The right thigh link carries a length guide, a small circuit board and loose cable, all of which need a cover. Measure from the hip axis down the thigh, and outward from the link's outer face.

- Guide: 80 long, centred at 240, 64 wide, 25 high. Each side has M3 threads at 218 and 262, 10 out. A lock knob, 20 across, stands out of its side at 240, 10 out.
- Board and leads above the guide: up to 43 out.
- A sliding bar and two cables leave toward the knee.
- A 6 mm and a 3 mm cable enter through the rear, near 108.
- Hip cover: sweeps to 57 from the hip axis.
- Shank: with the knee axis at 370 and the knee bent back 110 degrees, stay 80 away from the shank's middle line, to leave room for a finger.

It is wiped down between patients and knocked by crutches. 40 a year.

At 40 a year no mould pays. The cover also needs solid lugs inside that reach in to the guide, which a formed sheet cannot have in one piece. So it is sintered in PA12 with 2 mm walls, then sanded and painted for wiping.

It starts at 72 mm, clear of the hip cover, with a rounded end. From there it grows to 80 mm wide and, over the guide, reaches 47 out, which leaves 45 inside for board and leads. The knee end is open at 283 mm, for the bar and the cables.

Four lugs meet the guide's sides, each with 3 mm under an M3 head in a deep counterbore. A slot 22 mm wide on both sides clears the lock. The cables from the hip enter by a 38 mm opening in the rear wall.

The rear corner at the knee is cut off along the line 80 mm from the bent shank's middle.

The part in CadQuery (millimetres):

```python
"""Thigh shell right. x runs down the thigh from the hip axis, and z outward; the link's outer face lies at z = -7.
It is built as the left one, with its rear at +y, and mirrored at the end."""

import math
import cadquery as cq

THIGH, THIGH_RANGE = 430, (370, 490)
KNEE_RANGE = (-2, 110)
CLEAR = {2.5: 2.9, 3: 3.4, 4: 4.5, 5: 5.5, 6: 6.6}  # clearance holes
SINK = {3: (6.2, 3.2), 4: (7.5, 4.2), 5: (9, 5.2), 6: (10.5, 6.2)}  # counterbores: diameter, depth
FLANGE_T = 7
BAR_T = 16
LINER_T = 2
GUIDE_W = 64
GUIDE_SIDE_X = 22
BAR_MID = LINER_T + BAR_T / 2
THIGH_GUIDE = 240
SHELL_T = 2
SHANK_ROWS = [(-57, 57, 92), (10, 57, 92), (60, 55, 90), (160, 47, 76), (280, 40, 59), (359, 37, 52), (400, 36, 49)]
THIGH_ROWS = [(72, 34, 22), (115, 36, 32), (190, 40, 40), (THIGH_GUIDE + 43, 40, 40)]
LUG_FLOOR = 3
FINGER_GAP = 25  # ISO 13854, between the shells behind the knee, fully bent at the shortest thigh
TIE_H = 14
TIE_AT = (128, 26, TIE_H - FLANGE_T)


def section(x, y0, y1, z1, n, mid):
    """The outline across X at x: y0 to y1 wide at height mid, and up to z1 high. n: 2 an ellipse, 6 nearly square."""
    y, half, high = (y0 + y1) / 2, (y1 - y0) / 2, z1 - mid
    spans = 12 if n <= 6 else 28
    turns = [k * math.pi / 400 for k in range(401)]
    rise = [abs(math.sin(t)) ** (2 / n) if 0 < k < 400 else 0 for k, t in enumerate(turns)]
    fine = [cq.Vector(x, y + half * math.copysign(abs(math.cos(t)) ** (2 / n), math.cos(t)), mid + high * r) for t, r in zip(turns, rise)]
    run = [0]
    for a, b in zip(fine, fine[1:]):
        run.append(run[-1] + (b - a).Length)
    spots = [(sum(r <= s for r in run) - 1, s) for s in (run[-1] * k / spans for k in range(1, spans))]
    points = [fine[0], *(fine[i] + (fine[i + 1] - fine[i]) * ((s - run[i]) / (run[i + 1] - run[i])) for i, s in spots), fine[-1]]
    ways = [cq.Vector(0, 0, way * run[-1] / spans) for way in (1, -1)]
    arch = cq.Edge.makeSpline(points, tangents=ways, parameters=list(range(spans + 1)), scale=False)
    return cq.Wire.assembleEdges([arch, cq.Edge.makeLine(cq.Vector(x, y0, mid), cq.Vector(x, y1, mid))])


def rounded(s, depth, blunt=1.0):
    """Rows that close the end s over depth: a barrel about "z". blunt: under 1, a barrel's corners are tighter, as inside a wall."""
    x, y0, y1, z0, z1, n, mid = s
    y, out = (y0 + y1) / 2, []
    for f in (0.12, 0.2, 0.3, 0.4, 0.5, 0.6, 0.7, 0.8, 0.87, 0.93, 0.97, 0.99, 1):
        fz = 1 - (1 - f) ** (4 / blunt) * 1.5 / blunt
        out.append((x + depth * (1 - math.sqrt(1 - f * f)), y + (y0 - y) * f, y + (y1 - y) * f, mid + (z0 - mid) * fz, mid + (z1 - mid) * fz, n, mid))
    return out


def even(rows):
    """Rows at even steps, on curves that pass through the given ones and never overshoot them: a loft through uneven sections bulges."""
    steps = [math.hypot(b[0] - a[0], max(abs(v - u) for u, v in zip(a[1:5], b[1:5]))) for a, b in zip(rows, rows[1:])]
    rates = [[(v - u) / h for u, v in zip(a, b)] for a, b, h in zip(rows, rows[1:], steps)]
    slopes = [rates[0], *([2 * p * q / (p + q) if p * q > 0 else 0 for p, q in zip(a, b)] for a, b in zip(rates, rates[1:])), rates[-1]]
    out, count = [], min(max(round(sum(steps) / 8), 20), 60)
    for i in range(count):
        s, k = i * sum(steps) / (count - 1), 0
        while k < len(steps) - 1 and s > steps[k]:
            s, k = s - steps[k], k + 1
        t, h = s / steps[k], steps[k]
        out.append([(1 + 2 * t) * (1 - t) ** 2 * a + t * (1 - t) ** 2 * h * p + t * t * (3 - 2 * t) * b + t * t * (t - 1) * h * q for a, b, p, q in zip(rows[k], rows[k + 1], slopes[k], slopes[k + 1])])
    return out


def skin(rows, rim, fullness, depth, wall=0.0):
    """A shell's outer body, or with a wall the room inside it, above its rim, from rows (along, half width, height); the heights count from z = 0, not from the rim.
    The first end is closed over depth; the last is cut square and open. The room runs 1 past the open end and the rim."""
    rows = [(x, -half, half, rim - 40, top, fullness, rim) for x, half, top in rows]
    if wall:
        slope = lambda k, i: (rows[min(k + 1, len(rows) - 1)][i] - rows[max(k - 1, 0)][i]) / (rows[min(k + 1, len(rows) - 1)][0] - rows[max(k - 1, 0)][0])
        rows = [(r[0], *(r[i] + wall * math.hypot(1, slope(k, i)) * (1 if i % 2 else -1) for i in range(1, 5)), *r[5:]) for k, r in enumerate(rows)]
    past = 1.0 if wall else 0.0
    first, last = (rows[0][0] + wall, *rows[0][1:]), (rows[-1][0] + past, *rows[-1][1:])
    rows = even([*rounded(first, max(depth - wall, 1), 1 - wall / 40), *rows[1:-1], last])
    wires = [section(x, y0, y1, z1, n, mid - past) for x, y0, y1, z0, z1, n, mid in rows]
    return cq.Workplane(obj=cq.Solid.makeLoft(wires))


THIGH_LUGS = [(THIGH_GUIDE + k * GUIDE_SIDE_X, GUIDE_W / 2, BAR_MID - FLANGE_T) for k in (1, -1)]


def make_thigh_shell_left():
    rim = 1 - FLANGE_T

    # the room inside, less a lug for each screw
    lugs = (
        cq.Workplane("XY")
        .pushPoints([(x, k * (half + 15), z - 6) for x, half, z in THIGH_LUGS for k in (1, -1)])
        .box(12, 30, 24)
    )
    room = skin(THIGH_ROWS, rim, 6, 34, SHELL_T).cut(lugs)
    part = skin(THIGH_ROWS, rim, 6, 34).cut(room)

    screws = [(x, z) for x, half, z in THIGH_LUGS]
    part = part.cut(cq.Workplane("XZ").pushPoints(screws).circle(CLEAR[3] / 2).extrude(60, both=True))
    for k in (1, -1):
        sinks = (
            cq.Workplane("XZ")
            .workplane(offset=k * (GUIDE_W / 2 + LUG_FLOOR))
            .pushPoints(screws)
            .circle(SINK[3][0] / 2)
            .extrude(k * 30)
        )
        part = part.cut(sinks)

    # for the lock pin
    window = cq.Workplane("XY").box(22, 120, 42).edges("|Y").fillet(3)
    part = part.cut(window.translate((THIGH_GUIDE, 0, BAR_MID - FLANGE_T - 10)))

    # the cables from the hip come in through the rear wall
    inlet = cq.Workplane("XY").box(38, 60, 44).edges("|Y").fillet(6)
    part = part.cut(inlet.translate((TIE_AT[0] - 20, 30, rim)))

    # the rear corner is cut back from the shank shell
    shank = (
        cq.Workplane("XY")
        .box(THIGH, 2 * (SHANK_ROWS[2][1] + FINGER_GAP), THIGH)
        .rotate((0, 0, 0), (0, 0, 1), KNEE_RANGE[1])
        .translate((THIGH_RANGE[0], 0, 0))
    )
    return part.cut(shank)


result = make_thigh_shell_left().mirror("XZ")
```
